The lift motor of a robot stands upright above its screw, and this bracket holds it out from the column's spine.

Measure from the spine's front face and from the motor's seat. The spine has a raised tongue, 37 mm wide and 2 mm high, that sets the bracket sideways. Two 6.6 mm holes come through from behind, 29 mm to each side and 7 mm below the seat. The motor's axis is 57 mm out. Its flange is 60 mm square, with a 50 mm pilot 3 mm deep and four 5.5 mm holes on a 70 mm circle. A 30 mm coupling rises to 12 mm below the seat. Two cover tabs rest on the bracket, with M3 screws 80 mm out and 38 mm to each side. The cover's inside begins at 91 mm.

The motor weighs 1.35 kg and gives 1.9 N m at most; the screw's thrust goes elsewhere. Ten a year.

Alignment matters more than strength here. The motor's weight tips the bracket with 13.2 N x 0.057 m = 0.75 N m, which is about 54 N on each rear screw.

The bracket is a 14 mm plate of 6061, 89 mm deep and 92 mm wide. The pilot's bore, the notch for the tongue and the back face are milled in one clamping, so the motor lines up with the spine. The bore goes right through, because the coupling's end stands about 2 mm inside it. It leaves 7 mm of metal at the front.

The notch is 9 mm deep, although the tongue is only 2 mm high. Its inner corners have a 6.5 mm radius, so 2.5 mm of straight flank remain at the mouth to guide the tongue.

Two M6 threads, 17 mm deep, enter the back at mid-thickness with 4 mm of metal above and below. M5 threads hold the motor, and two M3 threads the cover's tabs.

The part in CadQuery (millimetres):

```python
"""Motor bracket. x = 0 lies 36 in front of the spine's face, and z = 0 is the motor's seat."""

import cadquery as cq

MILL_R = 6.5
SPINE_FACE = -36
GUIDE_Y = 26
TONGUE_W = 2 * GUIDE_Y - 15
NOTCH_DEEP = 9
SCREW_X = 21
SHELF_END = 53
SHELF_W = 92
SHELF_SCREW_Y = 29
MOTOR_SHELF_T = 14
LIFT_PILOT = 50
LIFT_PCD = 70
LUG = (44, 38)
PITCH = {1.6: 0.35, 2: 0.4, 3: 0.5, 4: 0.7, 5: 0.8, 6: 1, 8: 1.25}
TAP_DRILL = {3: 2.5, 4: 3.3, 5: 4.2, 6: 5, 8: 6.8}
LEAD_IN = 0.5
SPIGOT_PLAY = 0.03


def tapped(places, d, depth):
    """A blind metric thread, drilled three pitches deeper."""
    thread = places.circle(d / 2).extrude(depth)
    drill = places.circle(TAP_DRILL[d] / 2).extrude(depth + 3 * PITCH[d])
    return thread.union(drill)


SHELF_THREAD = 17
LUGS = [(LUG[0], s * LUG[1]) for s in (-1, 1)]


def shelf(thickness, width):
    """A plate that stands out from the spine; its top is z = 0."""
    spine = cq.Workplane("XY", origin=(SPINE_FACE, 0, -thickness))
    notch = (
        spine.rect(2 * NOTCH_DEEP, TONGUE_W + SPIGOT_PLAY)
        .extrude(thickness)
        .edges("|Z")
        .fillet(MILL_R)
    )
    screws = cq.Workplane("YZ", origin=(SPINE_FACE, 0, -thickness / 2)).pushPoints(
        [(s * SHELF_SCREW_Y, 0) for s in (-1, 1)]
    )
    return (
        spine.box(SHELF_END - SPINE_FACE, width, thickness, centered=(False, True, False))
        .edges("|Z and >X")
        .fillet(4)
        .cut(notch)
        .cut(tapped(screws, 6, SHELF_THREAD))
    )


pilot = LIFT_PILOT + SPIGOT_PLAY

result = (
    shelf(MOTOR_SHELF_T, SHELF_W)
    # A bore with a lead-in.
    .copyWorkplane(cq.Workplane("XY", origin=(SCREW_X, 0, 0)))
    .pushPoints([(0, 0)])
    .cskHole(pilot, pilot + 2 * LEAD_IN, 90)
    .polarArray(LIFT_PCD / 2, 45, 360, 4)
    .hole(5)
    .copyWorkplane(cq.Workplane("XY"))
    .pushPoints(LUGS)
    .hole(3)
)
```
